The thermostat of a sandwich maker must stay in touch with a removable cooking plate. It needs a carrier that presses it upward and earths its metal cap.

Datum: plate centre, on the plane where the plates meet, mm.

- Fixing: under a steel pan, underside z −17.25; M3 screw at (−4, 0).
- Thermostat: 16 cap centred at (27, 0); bracket 5.35 below the cap's face, with two 3 mm rivets at y ±12.25, their heads 1.8 high above the carrier.
- Plate in place: cap face at z −15.5, pressed with 3 to 4 N.
- Plate out: the cap rises 1.5, until the rivet heads meet the pan.
- A finger may press it 2 below its working place; it must not stay bent.
- Nearby metal about 190 °C.
- 200,000 a year.

Carrier, spring and earth path can be one strip. I take 301 spring steel, 0.3 mm thick, from a progressive die.

The arm is 14 mm wide. From its foot under the pan it slopes down 15 degrees to a head 3.3 mm lower: 1.8 mm for the rivet heads and 1.5 mm of rise. The head is 24 x 34 mm with a 16.5 mm hole for the cap. Across the cap's and the rivets' holes only 11.3 mm of width remains in all, but the bracket stiffens it there, so the arm does the bending.

The shape shown is the one held down by the plate. Free, the head is formed 3.8 mm higher. With 26.5 mm of length the rate is about 1 N/mm, which gives nearly 4 N. Pressed 2 mm further, the root sees about 700 MPa, which hard-rolled 301 can take without a set.

The model, in CadQuery:

```python
"""Sensor spring. Carries the thermostat, presses it on the plate and earths its cap; drawn as the plate holds it down"""

from math import radians, tan
import cadquery as cq

PAN_T = 0.5
DECK_Z = -16.75
DECK_UNDER = DECK_Z - PAN_T
M3_HOLE = 3.4
SENSOR_X = 27
SENSOR_D = 16
SENSOR_RISE = 1.5
FLANGE_Y = (-12.25, 12.25)
FLANGE_HOLE = 3.1
FLANGE_RIVET = (3, 5.3, 1.8)
ARM_T, ARM_W, ARM_R, ARM_FOOT_X, ARM_SCREW_X, ARM_ROOT_X, ARM_ANGLE = 0.3, 14, 1.5, -8.5, -4, 0.5, 15  # the thermostat's leaf spring
ARM_DROP, ARM_HEAD = SENSOR_RISE + FLANGE_RIVET[2], (24, 34)
ARM_Z = DECK_UNDER - ARM_DROP


def bent_strip(points, t, r, width):
    """A strip along its middle line, bent down and back level with inside radius r."""
    start, root, knee, end = points
    miter = t / 2 * tan(radians(ARM_ANGLE / 2))
    top = [(start[0], start[1] + t / 2), (root[0] + miter, root[1] + t / 2), (knee[0] + miter, knee[1] + t / 2), (end[0], end[1] + t / 2)]
    under = [(start[0], start[1] - t / 2), (root[0] - miter, root[1] - t / 2), (knee[0] - miter, knee[1] - t / 2), (end[0], end[1] - t / 2)]

    def edge_at(point):
        return cq.selectors.NearestToPointSelector((point[0], 0, point[1]))

    return (
        cq.Workplane("XZ")
        .polyline(top + under[::-1])
        .close()
        .extrude(width / 2, both=True)
        .edges("|Y")
        .edges(edge_at(top[1]) + edge_at(under[2]))
        .fillet(r + t)
        .edges("|Y")
        .edges(edge_at(under[1]) + edge_at(top[2]))
        .fillet(r)
    )


def arm_plan():
    """The leaf from above, as a block down through the strip."""
    length, width = ARM_HEAD
    head = cq.Workplane("XY").center(SENSOR_X, 0).rect(length, width).extrude(2 * ARM_Z).edges("|Z").fillet(7)
    return (
        cq.Workplane("XY")
        .center((ARM_FOOT_X + SENSOR_X) / 2, 0)
        .rect(SENSOR_X - ARM_FOOT_X, ARM_W)
        .extrude(2 * ARM_Z)
        .union(head)
        .edges("|Z and <X")
        .fillet(1.5)
    )


foot, head = DECK_UNDER - ARM_T / 2, ARM_Z - ARM_T / 2
knee = ARM_ROOT_X + ARM_DROP / tan(radians(ARM_ANGLE))
strip = bent_strip(
    [(ARM_FOOT_X, foot), (ARM_ROOT_X, foot), (knee, head), (SENSOR_X + ARM_HEAD[0], head)],
    ARM_T,
    ARM_R,
    2 * ARM_HEAD[1],
)

holes = (
    cq.Workplane("XY", origin=(0, 0, DECK_Z))
    .pushPoints([(ARM_SCREW_X, 0)])
    .circle(M3_HOLE / 2)
    .extrude(-2 * ARM_DROP)
    .pushPoints([(SENSOR_X, 0)])
    .circle((SENSOR_D + 0.5) / 2)
    .extrude(-2 * ARM_DROP)
    .pushPoints([(SENSOR_X, y) for y in FLANGE_Y])
    .circle(FLANGE_HOLE / 2)
    .extrude(-2 * ARM_DROP)
)

result = strip.intersect(arm_plan()).cut(holes)
```
